The dark mask on a robot's head frames its face display and hides the camera above it. Heights and distances are from the nod axis: the white head shell under it bulges to 122 mm ahead at 76 up, falls back to 101 ahead at 22 below and to 62 ahead at 183 up, and has an opening of 115 x 153 mm centred 58 up and a 14 mm hole 147 up. Behind the first lie a display with a lit area of 106 x 144 mm and a clear window of 112 x 150, flush with the shell's outside, which the mask must hold; in the second stands a 9 mm lens that ends 110 ahead. Indoors, wiped daily; 150 a year.

The mask is a thin skin over a curved shell, so it is vacuum formed from 3 mm ABS sheet, which thins to about 2 mm in the draw and is already glossy black. That saves painting, and 150 a year don't carry an injection mould.

Its inside follows the head shell with 0.2 mm for the bond. It is 122 mm wide, starts 23 mm below the axis and runs up over the brow to 15 mm ahead of the axis, so its upper end lies on top of the head.

The face opening is routed to the lit area, 106 x 144 mm. The clear window is 3 mm larger all round and is bonded behind that edge, which hides the gap to the shell's wider opening. About 8 mm of mask is left beside the opening and 9 below it.

A 10 mm hole clears the lens by 0.5 mm all round. The lens ends about 2 mm behind the mask's face, so the edge cuts off little of its view.

The part in CadQuery (millimetres):

```python
"""Visor. It faces -y, and z counts from the floor: the nod axis is at y = 0, z = 1314."""

import math
import cadquery as cq

FILM = 2
BOND = 0.2
HEAD_FRONT = [(0, 1262), (-40, 1264), (-75, 1271), (-101, 1292), (-116, 1335), (-122, 1390), (-116, 1442), (-98, 1480), (-62, 1497), (0, 1502)]  # side view: y, z
HEAD_ROWS = [(0, 1, 1), (25, 0.997, 0.992), (50, 0.988, 0.963), (72, 0.968, 0.905), (90, 0.92, 0.81)]  # x, and how the side view shrinks there in y and z
HEAD_MID = 1385
HEAD_DRAFT = 1.5  # the front leaves a hollow tool
VISOR_W, VISOR_LOW, VISOR_BACK = 122, 1291, -15
FACE_W = 106
FACE_H = 144
FACE_Z = 1372
CAMERA_Z = 1461
CAMERA_HOLE = 10
X, Y, Z = cq.Vector(1, 0, 0), cq.Vector(0, 1, 0), cq.Vector(0, 0, 1)


def neighbours(rows):
    return zip([rows[0], *rows], rows, [*rows[1:], rows[-1]])


def head_loft(inset=0):
    """The front of the head, running on 10 past the seam."""
    rows = [
        (x, [cq.Vector(y * sy, HEAD_MID + (z - HEAD_MID) * sz) for y, z in HEAD_FRONT])
        for x, sy, sz in [(-x, sy, sz) for x, sy, sz in HEAD_ROWS[:0:-1]] + HEAD_ROWS
    ]
    draft = math.radians(HEAD_DRAFT)
    leave = [cq.Vector(-math.cos(draft), math.sin(draft)), cq.Vector(math.cos(draft), math.sin(draft))]
    along = [0.0]
    for a, b in zip(HEAD_FRONT, HEAD_FRONT[1:]):
        along.append(along[-1] + math.dist(a, b))

    sections = []
    for before, (x, ring), after in neighbours(rows):
        inward = [
            ((b - p).normalized() + (p - a).normalized()).normalized().cross(Z)
            for a, p, b in zip(ring, ring[1:], ring[2:])
        ]
        points = [
            p + n * (inset * math.hypot(1, (b - a).dot(n) / (after[0] - before[0])))
            for p, n, a, b in zip(ring, [Y, *inward, Y * -1], before[1], after[1])
        ]
        top, bottom = points[-1] + X * 10, points[0] + X * 10
        sections.append(
            cq.Workplane("YZ", origin=(x, 0, 0))
            .spline(points, tangents=leave, parameters=along, scale=False)
            .lineTo(top.x, top.y)
            .lineTo(bottom.x, bottom.y)
            .close()
            .val()
        )
    return cq.Workplane(obj=cq.Solid.makeLoft(sections))


face_opening = (
    cq.Workplane("XZ", origin=(0, 0, FACE_Z))
    .rect(FACE_W, FACE_H)
    .extrude(200)
    .edges("|Y")
    .fillet(3.5)
)
camera_opening = cq.Workplane("XZ", origin=(0, 0, CAMERA_Z)).circle(CAMERA_HOLE / 2).extrude(200)

visor = (
    cq.Workplane(origin=(-VISOR_W / 2, -200, VISOR_LOW))
    .box(VISOR_W, VISOR_BACK + 200, 1600 - VISOR_LOW, centered=False)
    .intersect(head_loft(-FILM - BOND))
    .cut(head_loft(-BOND))
    .cut(face_opening)
    .cut(camera_opening)
)

result = visor
```
